- Carries the pivot of a hand-folded hose mast beside a robot's track.
- Datum: outer face of the side plate, on the pivot's axis; outward is positive.
- Side plate: 6.35 thick, with a 9 mm hole for an M8 screw from inside.
- Mast: 15.9 thick, inner face at 70.5. It turns on a 10 mm shoulder screw with an M8 thread 13 long.
- A guard plate from 67 to 70 surrounds the post with a 26 mm hole.
- Load: the hose pulls with up to 60 N, 402 mm from the pivot. Pulled backward along the robot, the mast leans on a lock pin 44 mm from the pivot; pulled forward, on a stop 36 mm from it. Pulled outward, it tips over the post's end.
- Wet, outdoors. 200 a year.

Tipping at the post's two ends sets the diameter. An outward pull tips the mast with 60 x (402 + 12.7) = 25 N m over the rim of the post's end, and the pivot screw holds against it. At a radius of 12.7 mm the screw sees 2.0 kN; a 16 mm post would make it 3.1. So I take 25.4 mm round bar, which still passes the guard's hole.

A pull along the robot loads the pivot most when it is forward, against the stop: 60 x (402 - 36)/36 = 610 N. It acts in the middle of the mast, 78.5 mm from the plate. At the plate that is about 48 N m, and 48,000/1,609 = 30 MPa. Over the same 12.7 mm, the screw in the plate sees 3.8 kN, which an M8 holds.

The rest is a saw cut at 70.5 mm and an M8 thread 16 mm deep in each end, enough for the shoulder screw's 13 mm. The bar is 6061, tumbled and anodised, with the threads masked.

The model, in CadQuery:

```python
"""Hose mast post."""

import cadquery as cq

THICK = 3.04
PITCH = {3: 0.5, 4: 0.7, 5: 0.8, 6: 1, 8: 1.25, 12: 1.75}
SIDE_Y = 235
HOSE_POST_D = 25.4
HOSE_POST_THREAD = 16
GUARD_Y = 302
HOSE_MAST_Y = GUARD_Y + THICK + 0.5


def tapped(body, face, d, depth):
    """A blind thread down from the middle of a face, with its core drilled three pitches on."""
    return (
        body.faces(face)
        .workplane(origin=(0, 0, 0))
        .cboreHole(d - PITCH[d], d, depth, depth + 3 * PITCH[d])
    )


post = cq.Workplane("XY").circle(HOSE_POST_D / 2).extrude(HOSE_MAST_Y - SIDE_Y)
for end in ("<Z", ">Z"):
    post = tapped(post, end, 8, HOSE_POST_THREAD)

result = post
```
